We need the part that carries a drone's payload under its belly. Take the middle of the payload's screw pattern as datum, x aft, y sideways. Payloads of up to 15 kg bolt on from below with four M5 screws at x ±75, y ±75.

The part lies flat under the frame's thin bottom plate. There it can be screwed up with M4 into two ribs, at x -53 and -11, y ±83.8, and into four posts, at x 6 and 126, y ±87. Battery cradles stand at y ±94.9 on both sides.

A service hatch covers x -27 to 117, y ±62, and must come off with this part in place. Every millimetre of depth is lost to the payload.

The worst load is a hard landing at 12 g: 1,800 N downward, shared by the four screws. It flies in rain. We build 200 a year.

The plate has to bring four M5 loads to eight M4 screws and leave the hatch free. That makes it a flat frame, laser-cut from 6061, then drilled and tapped in a jig and anodised.

The window runs from x -65 to 123 and y ±65, so the hatch cover has 3 mm at its sides and 6 mm behind. The side rails left over are 29.5 mm wide.

Thickness follows from the rear threads, which lie between posts 120 mm apart. At 450 N each, the rail sees 450 x 69 x 51 / 120 = 13,200 N mm. Across the M5 hole, 24.5 mm of width at 6.35 mm thickness gives 80 MPa. At half the thickness it would be 320 MPa, above the alloy's yield. The same 6.35 mm takes the M5 threads directly, so no nuts are needed. The outside stays at y ±94.5, just inside the cradles.

CAD program (build123d, mm):

```python
"""Payload plate. Here x = 0 lies 15 aft of the middle of the payload's screw pattern, and z = 0 is the plate's underside."""

from build123d import *

CLEAR = {3: 3.4, 4: 4.5, 5: 5.5, 6: 6.6}       # clearance holes
PLATE = 1.9
STEM_HALF, POST_Y, WEB_Y = 94.5, 87, 78
RIB_T = 9.53
BOND = 0.1
RIB_Y = WEB_Y + PLATE / 2 + BOND + RIB_T / 2
RIB_SCREWS = {"main": (-48, -26), "keel": (-122, -106), "payload": (-68, -26)}       # x of the M4 screws through each plate into the stem's rib
PAYLOAD_X, PAYLOAD_SQUARE, PAYLOAD_T = -15, 150, 6.35      # four M5 on a square
PACK_X = 51
CRADLE_POSTS = 120


def paired(points):
    return [(p[0], side * p[1], *p[2:]) for p in points for side in (1, -1)]


def grid(x, y, long, wide):
    return [(x + i * long / 2, y + j * wide / 2) for i in (1, -1) for j in (1, -1)]


def rib_holes(xs):
    return paired([(x, RIB_Y) for x in xs])


CRADLE_AT = paired([(PACK_X + way * CRADLE_POSTS / 2, POST_Y) for way in (-1, 1)])
PAYLOAD_AT = grid(PAYLOAD_X, 0, PAYLOAD_SQUARE, PAYLOAD_SQUARE)
PAYLOAD_SCREWS = rib_holes(RIB_SCREWS["payload"]) + CRADLE_AT


def outline(corners):
    """A flat face through corners (x, y) or (x, y, radius)."""
    area = sum(a[0] * b[1] - a[1] * b[0] for a, b in zip(corners, corners[1:] + corners[:1]))
    face = Face(Wire.make_polygon([c[:2] for c in (corners if area > 0 else corners[::-1])]))
    for x, y, radius in (c for c in corners if len(c) > 2):
        face = face.fillet_2d(radius, [face.vertices().sort_by_distance((x, y, 0))[0]])
    return face if face.normal_at().Z > 0 else -face


def mirrored(half):
    return half + [(c[0], -c[1], *c[2:]) for c in half[::-1] if c[1]]


def oblong(x, y, long, wide, radius):
    return outline([(x + i * long / 2, y + j * wide / 2, radius) for i, j in ((1, 1), (-1, 1), (-1, -1), (1, -1))])


def disc(x, y, d):
    return Pos(x, y) * Face(Wire.make_circle(d / 2))


def flat(face, thickness, holes=(), windows=()):
    """A plate on z = 0 with round holes ((x, y), d) and windows."""
    with BuildPart() as part:
        with BuildSketch():
            add(face)
            if holes or windows:
                add([disc(*at, d) for at, d in holes] + list(windows), mode=Mode.SUBTRACT)
        extrude(amount=thickness)
    return part.part


def sized(points, d):
    return [(p, d) for p in points]


# Mates with a payload: four M5 on a 150 square. The bay under it is 225 x 185 x 70; a bulkier load is slung from these threads, and lies beside the aircraft on the ground
rim = outline(mirrored([(-98, STEM_HALF, 6), (121, STEM_HALF, 6)]))

result = flat(rim, PAYLOAD_T, sized(PAYLOAD_SCREWS, CLEAR[4]) + sized(PAYLOAD_AT, 5), [oblong(14, 0, 188, 130, 12)])
```
